Small electrical units should be wired on the bench and then hung in a battery bay in one go. Two versions of the bay exist, mirror images of each other; one plate must serve both. Datum: lower front wall stud; y rearward, z up.

Wall studs, M4: (0, 0), (239, 0), (47, 72), (135, 55).

Units on 4 mm press-in studs: relay (4, 21) and (4, 95); terminals (28, 21) and (28, 95); fuse (47, 31) and (137, 31); contactor (63, 74) and (133, 74); converter (155, 58) and (239, 58). Circuit board on 4.2 mm press-in standoffs: y 152 and 242, z 21 and 95. Converter and board are never fitted together.

The bay spans y -14 to 273 and ends at z 104. Below z 10 the battery leaves 11 mm in front of the wall. Units total under 1 kg and must shed their heat into the aluminium wall. Dry inside. 200 a year.

Heat has to reach the wall, so the plate lies flat on it, all but a 1 mm bevel along the top. I use 2 mm 5052 and leave it bare: the bay is dry, and a coating would only hinder the heat. The studs and standoffs press in with flush heads, so nothing holds the plate off the wall.

It measures 258 × 112.5 mm, with 3 mm corners, and takes in all the units with a small margin inside the bay. Where its lower edge dips behind the battery, its thickness leaves 9 mm, enough for the wall nuts.

Each plate has every hole for both versions: ten of 4 mm for unit studs and four of 4.2 for the board's standoffs. Converter and board share one area, since only one is ever there. That makes one part to stock instead of two. Four 4.5 mm holes drop over the wall studs. For the mirrored bay the plate is turned over, and its studs are pressed in from the other face.

The outline is laser cut, and the top edge is then bevelled on a mill. The press-in holes are drilled afterwards, because the studs need a true, round hole to hold.

The upper studs of the relay and the terminals, at z 95, set the plate's top edge. An M4 press-in stud needs 7.2 mm from its centre to the edge, or the edge bulges and the stud holds less well. A plate 111 mm high would leave only 6. This one ends at z 102.5, which leaves 7.5, and 1.5 to the end of the bay.

The wall's bend, of 2.5 mm inside radius, starts at z 101.5 and stands in by 0.2 mm at the plate's top edge. The bevel, 1 mm high and 0.5 deep, clears it. Both faces have one, because the plate is turned over for the mirrored bay.

The bevels thin the edge that the upper studs need: full thickness ends 6.5 mm from their centres. Together they take 0.5 mm² of the section, as much as 0.25 mm off a square edge, so the studs have the equal of 7.25 mm. That is just enough, and I check the first plate's top edge for a bulge once its studs are in.

The part in FreeCAD (millimetres):

```python
"""Panel. Drawn with y (rearward) along X and z (up) along Y; the lower front wall stud is at (606, 484).
It has the holes of both versions' units, lies flat on the wall, and passes their heat to it."""

import FreeCAD as App
import Part
from FreeCAD import Vector

SHEET = 2
STUD_HOLE = 4
PANEL, PANEL_AT = (258, 112.5), (726, 530.25)  # wired on the bench, then hung on four studs over the pack
BEVEL = (1, 0.5)  # height and depth, along the top of both faces: clears the bend of the wall
PANEL_STUDS = [(606, 484), (845, 484), (653, 556), (741, 539)]
RELAY_AT, RELAY_SCREWS = (610, 542), (74, 0)
STRIP_AT, STRIP_SCREWS = (634, 542), (74, 0)
FUSE_AT, FUSE_SCREWS = (698, 515), (0, 90)
CONTACTOR_AT, CONTACTOR_SCREWS = (704, 558), (0, 70)
CONVERTER_AT, CONVERTER_SCREWS = (803, 542), (0, 84)
BOARD_AT = (803, 542)
BOARD_SCREWS = (74, 90)
STANDOFF_HOLE = 4.2
THREADS = {3: (0.5, 3.4), 4: (0.7, 4.5), 5: (0.8, 5.5), 6: (1, 6.6), 8: (1.25, 9), 10: (1.5, 11), 12: (1.75, 13), 16: (2, 17)}


def spread(centre, spacing):
    """The corners of a rectangle about a centre; a spacing of 0 gives a pair, or one."""
    return sorted({(centre[0] + a * spacing[0] / 2, centre[1] + b * spacing[1] / 2) for a in (-1, 1) for b in (-1, 1)})


def clear(thread):
    return THREADS[thread][1] / 2


def on_studs(centre, spacing):
    """The studs (y, z) of a unit that hangs on an upright sheet, from their spacing along its own x and y."""
    return spread(centre, spacing[::-1])


UNIT_HOLES = [hole for unit in ((STRIP_AT, STRIP_SCREWS), (FUSE_AT, FUSE_SCREWS), (CONTACTOR_AT, CONTACTOR_SCREWS)) for hole in on_studs(*unit)]
RELAY_HOLES, CONVERTER_HOLES, BOARD_HOLES = on_studs(RELAY_AT, RELAY_SCREWS), on_studs(CONVERTER_AT, CONVERTER_SCREWS), on_studs(BOARD_AT, BOARD_SCREWS)
PANEL_FITS = ((UNIT_HOLES + RELAY_HOLES + CONVERTER_HOLES, STUD_HOLE), (BOARD_HOLES, STANDOFF_HOLE))

left, bottom = PANEL_AT[0] - PANEL[0] / 2, PANEL_AT[1] - PANEL[1] / 2
panel = Part.makeBox(PANEL[0], PANEL[1], SHEET, Vector(left, bottom, 0))
panel = panel.makeFillet(3, [e for e in panel.Edges if abs(e.CenterOfMass.z - SHEET / 2) < 1e-6])

cuts = []
for places, d in (*PANEL_FITS, (PANEL_STUDS, 2 * clear(4))):
    for x, y in places:
        cuts.append(Part.makeCylinder(d / 2, SHEET + 2, Vector(x, y, -1)))

height, depth = BEVEL
start = bottom + PANEL[1] - height
for z, way in ((0, 1), (SHEET, -1)):
    # the wedge runs on past the faces and the ends of the sheet
    wedge = Part.makePolygon([
        Vector(left - 1, start - height, z - way * depth),
        Vector(left - 1, start + 2 * height, z + way * 2 * depth),
        Vector(left - 1, start + 2 * height, z - way * depth),
        Vector(left - 1, start - height, z - way * depth),
    ])
    cuts.append(Part.Face(wedge).extrude(Vector(PANEL[0] + 2, 0, 0)))

result = panel.cut(cuts)
Part.show(result)
```
